A servo's last gear and its output shaft turn together. Heights are from the gear's underside.

- Driven 3.3:1 by a 10-tooth pinion, module 0.5, 20°, shifted +0.5, at 10.75 mm, with teeth from 0 to 4.9.
- Bearings: bore 5 from -7.5 to -3.5, bore 6 from 7.8 to 10.8.
- A greased O-ring seals at 11.8 and is pushed on over the top end.
- Standard 25-tooth, 5.9 mm spline for an arm at 13.5 to 16.5, held by an M3 screw that reaches 5.2 in.
- From below, a split 3 mm sensor shaft with one flat reaches -2.8. It must fit one way only: at mid-travel its flat faces away from the pinion, midway between the stops.
- Neighbouring wheels come within 2.95 of the axis at -3.2 to -2.2, and within 3.35 at 4.9 to 7.3.
- Fixed stops, 92.5° either way, lie outside radius 6.25 at 4.9 to 7.8.

3.4 N·m at stall, 87 rpm, 185° of travel. 4,000 a year.

The spline, an off-centre stop and a blind D-shaped socket are awkward to cut but easy to mould. So the blank is injection-moulded in 16MnCr5. The gear teeth are then hobbed and case-hardened, since they carry 412 N at stall, and the journals are ground.

Moulding wants even walls. A ring-shaped recess 2.2 deep leaves a rim of about 1.5 under the teeth and a web of 2.3. Recess, dog and upper shoulder have 0.5° of draft; spline and socket have none, because they grip.

The neighbours set the shaft: 5.7 below the gear and 6.5 above it, each 0.1 clear of its wheel. The dog is 3 wide, reaches to radius 7.25 and stands 2.9 high.

The O-ring has to ride up the shaft, so the spline's end and the upper journal each start with a 20° slope from 5.3, rounded at the top. The vees run out in the second slope, and the seal meets no step.

The model, in FreeCAD:

```python
"""Output gear. Origin: the gear's underside. No hob of the shop is as fine as the spline, so the blank is injection-moulded in steel with its vees"""

import math
import FreeCAD as App
import Part
from FreeCAD import Vector

COVER_H = 2.5
MIDDLE_H = 22.8
LEAD_IN = 0.2  # chamfer on seats, spigots and shaft ends
MODULE, TEETH, WIDTH, THINNING = 0.5, 33, 4.5, 0.005  # of the wheel; thinning is what comes off each tooth for backlash
PRESSURE_ANGLE, SHIFT = 20, 0.5  # shift in modules: wheels are shifted in
END_PLAY = 0.1  # of the shaft between its bearings
UPPER_BEARING, LOWER_BEARING = (6, 12, 3), (5, 13, 4)  # MR126 and 695: bore, outside, width
UPPER_JOURNAL_D, LOWER_JOURNAL_D = UPPER_BEARING[0] - 0.01, LOWER_BEARING[0] - 0.01  # the inner rings slide on by hand
SHOULDER_D, SHOULDER_R = 6.5, 0.4  # above the gear; passes the neighbouring wheel there
STEM_D, STEM_H, LOWER_JOURNAL_L = 5.7, 3.5, 3.9  # under the gear; passes the neighbouring wheel there
RECESS_D, RECESS_HUB_D, RECESS_H = 11.8, 6.4, 2.2  # keeps the moulded walls even
DRAFT = 0.5  # of the moulded faces; spline and socket have none, since they grip
OUTPUT_H, JOURNAL_TOP = 16.5, 12.5  # from the gear's underside
SPLINE_TEETH, SPLINE_D, SPLINE_ROOT_D, VEE_APEX_D, VEE_ANGLE = 25, 5.9, 5.36, 5.3, 100  # standard 25T servo spline
KEY_D, KEY_FLAT, KEY_L = 3.1, 1, 5  # D-shaped socket, as moulded, that takes the sensor's shaft one way only
HORN_SCREW_D = 3
HORN_THREAD_L = 6.1
HORN_PILOT_D = 2.5
HORN_PILOT_L = 7.2
STOP_W = 3
STOP_H = 2.9
STOP_FROM = 4.6
STOP_TO = 7.25
SEAL_LEAD_ANGLE, SEAL_LEAD_D, SEAL_LEAD_R = 20, 5.3, 1  # lead-ins of spline and journal for the shaft seal (ISO 3601-2): slope, small end, round
DECK_H = 20.5
BEARING_SEAT_H = 12
Z_MIDDLE = COVER_H
Z_TOP = Z_MIDDLE + MIDDLE_H
Z_DECK = Z_MIDDLE + DECK_H
Z_OUTPUT = Z_DECK + STEM_H
Z_UPPER_BEARING = Z_TOP + BEARING_SEAT_H - UPPER_BEARING[2]
SHOULDER_H = Z_UPPER_BEARING - END_PLAY - Z_OUTPUT - WIDTH
UP = Vector(0, 0, 1)
DOWN = Vector(0, 0, -1)


def level(z):
    return Vector(0, 0, z)


def polar(radius, degrees):
    return Vector(radius * math.cos(math.radians(degrees)), radius * math.sin(math.radians(degrees)), 0)


def inset(height):
    """What the draft takes off each side over this height."""
    return height * math.tan(math.radians(DRAFT))


def rounds(part, z, *diameters):
    """The circular edges of these diameters at height z."""
    return [edge for edge in part.Edges if isinstance(edge.Curve, Part.Circle) and abs(edge.Curve.Center.z - z) < 1e-4
            and any(abs(2 * edge.Curve.Radius - d) < 1e-4 for d in diameters)]


def drilled(diameter, depth, z, angle=140):
    """A drilled hole with its point, from z downward."""
    point = diameter / 2 / math.tan(math.radians(angle / 2))
    return Part.makeCylinder(diameter / 2, depth, level(z), DOWN).fuse(Part.makeCone(diameter / 2, 0, point, level(z - depth), DOWN))


def flank(steps=4):
    """Radius and half angle of an involute tooth of the wheel, from root to tip."""
    alpha, shift = math.radians(PRESSURE_ANGLE), -SHIFT
    pitch_r = MODULE * TEETH / 2
    base_r = pitch_r * math.cos(alpha)
    root_r = pitch_r + MODULE * (shift - 1.25)
    tip_r = pitch_r + MODULE * (1 + shift)
    at_base = (MODULE * (math.pi / 2 + 2 * shift * math.tan(alpha)) - THINNING) / (2 * pitch_r) + math.tan(alpha) - alpha
    first, last = (math.sqrt(max((r / base_r) ** 2 - 1, 0)) for r in (root_r, tip_r))
    rolls = [math.sqrt(first**2 + (last**2 - first**2) * k / steps) for k in range(steps + 1)]
    points = [(base_r * math.hypot(1, t), math.degrees(at_base - t + math.atan(t))) for t in rolls]
    return [(root_r, points[0][1]), *points[1:]]


def curve(points):
    spline = Part.BSplineCurve()
    spline.interpolate(points)
    return spline.toShape()


def toothed(side, teeth):
    """A gear's outline from one flank, with a tooth on +x."""
    (root_r, root_half), (tip_r, _) = side[0], side[-1]
    edges = []
    for k in range(teeth):
        mid, step = 360 * k / teeth, 360 / teeth
        rising = [polar(r, mid - half) for r, half in side]
        falling = [polar(r, mid + half) for r, half in reversed(side)]
        edges += [curve(rising), Part.Arc(rising[-1], polar(tip_r, mid), falling[0]).toShape(), curve(falling),
                  Part.Arc(falling[-1], polar(root_r, mid + step / 2), polar(root_r, mid + step - root_half)).toShape()]
    return Part.Face(Part.Wire(edges))


def spline_points(root_d, z):
    """Corners of the 25 vees; shaft and horn share their flanks, so that the horn has no play."""
    slope = math.tan(math.radians(VEE_ANGLE / 2))
    vee = [Vector(d / 2, side * slope * (d - VEE_APEX_D) / 2, z) for d, side in ((SPLINE_D, -1), (root_d, -1), (root_d, 1), (SPLINE_D, 1))]
    return [App.Rotation(UP, 360 * k / SPLINE_TEETH).multVec(corner) for k in range(SPLINE_TEETH) for corner in vee]


def lead_length(diameter):
    """Of the shaft seal's lead-in, from its small end up to this diameter."""
    return (diameter - SEAL_LEAD_D) / 2 / math.tan(math.radians(SEAL_LEAD_ANGLE))


def seal_lead(diameter, start, end):
    """A round from start to end, and the shaft seal's lead-in beyond it."""
    top = end + lead_length(diameter)
    slope = math.radians(SEAL_LEAD_ANGLE)
    center = Vector(diameter / 2 - SEAL_LEAD_R, 0, end - SEAL_LEAD_R * math.tan(slope / 2))
    low, middle, high = (center + Vector(SEAL_LEAD_R * math.cos(a), 0, SEAL_LEAD_R * math.sin(a)) for a in (0, slope / 2, slope))
    outline = Part.makePolygon([high, Vector(SEAL_LEAD_D / 2, 0, top), level(top), level(start), Vector(diameter / 2, 0, start), low])
    section = Part.Face(Part.Wire(outline.Edges + [Part.Arc(low, middle, high).toShape()]))
    return section.revolve(Vector(0, 0, 0), UP, 360)


end = -STEM_H - LOWER_JOURNAL_L

# Spline, with a lead-in down to its roots
corners = spline_points(SPLINE_ROOT_D, JOURNAL_TOP)
spline = Part.Face(Part.makePolygon(corners + corners[:1])).extrude(level(OUTPUT_H - JOURNAL_TOP))
spline = spline.common(seal_lead(SPLINE_D, JOURNAL_TOP, OUTPUT_H - lead_length(SPLINE_D)))

# Wheel, cored from below, and the dog that meets the stops
wheel = toothed(flank(), TEETH).extrude(level(WIDTH))
recess = Part.makeCone(RECESS_D / 2, RECESS_D / 2 - inset(RECESS_H), RECESS_H)
recess = recess.cut(Part.makeCone(RECESS_HUB_D / 2, RECESS_HUB_D / 2 + inset(RECESS_H), RECESS_H))
recess = recess.makeFillet(SHOULDER_R, rounds(recess, RECESS_H, RECESS_D - 2 * inset(RECESS_H), RECESS_HUB_D + 2 * inset(RECESS_H)))
wheel = wheel.cut(recess)

sections = []
for z, d in ((WIDTH, 0), (WIDTH + STOP_H, inset(STOP_H))):
    inner, outer, side = -STOP_FROM - d, -STOP_FROM - STOP_TO, STOP_W / 2 - d
    sections.append(Part.makePolygon([Vector(outer, -side, z), Vector(inner, -side, z), Vector(inner, side, z), Vector(outer, side, z), Vector(outer, -side, z)]))
dog = Part.makeLoft(sections, True, True)
dog = dog.common(Part.makeCone(STOP_TO, STOP_TO - inset(STOP_H), STOP_H, level(WIDTH)))

# Shoulders and journals; the vees run out in the upper one's lead-in, so that the seal meets no step
shoulder = Part.makeCone(SHOULDER_D / 2, SHOULDER_D / 2 - inset(SHOULDER_H), SHOULDER_H, level(WIDTH))
gear = wheel.fuse([dog, shoulder]).removeSplitter()
gear = gear.makeFillet(SHOULDER_R, rounds(gear, WIDTH, SHOULDER_D))
upper_journal = seal_lead(UPPER_JOURNAL_D, WIDTH, JOURNAL_TOP)
stem = Part.makeCylinder(STEM_D / 2, STEM_H, level(-STEM_H))
lower_journal = Part.makeCylinder(LOWER_JOURNAL_D / 2, -end, level(end))
lower_journal = lower_journal.makeChamfer(LEAD_IN, rounds(lower_journal, end, LOWER_JOURNAL_D))
shaft_top = upper_journal.fuse(spline)
shaft_bottom = stem.fuse(lower_journal)
gear = gear.fuse(shaft_top).fuse(shaft_bottom).removeSplitter()

# Socket of the sensor's shaft and thread of the horn screw
socket = Part.makeCylinder(KEY_D / 2, KEY_L, level(end))
socket = socket.cut(Part.makeBox(KEY_D, KEY_D, KEY_L, Vector(-KEY_FLAT - KEY_D, -KEY_D / 2, end)))
gear = gear.cut(socket)
gear = gear.cut(Part.makeCone(KEY_D / 2 + LEAD_IN, 0, KEY_D / 2 + LEAD_IN, level(end)))
gear = gear.cut(Part.makeCylinder(HORN_SCREW_D / 2, HORN_THREAD_L, level(OUTPUT_H), DOWN))
gear = gear.cut(drilled(HORN_PILOT_D, HORN_PILOT_L, OUTPUT_H))

result = gear.removeSplitter()
Part.show(result)
```
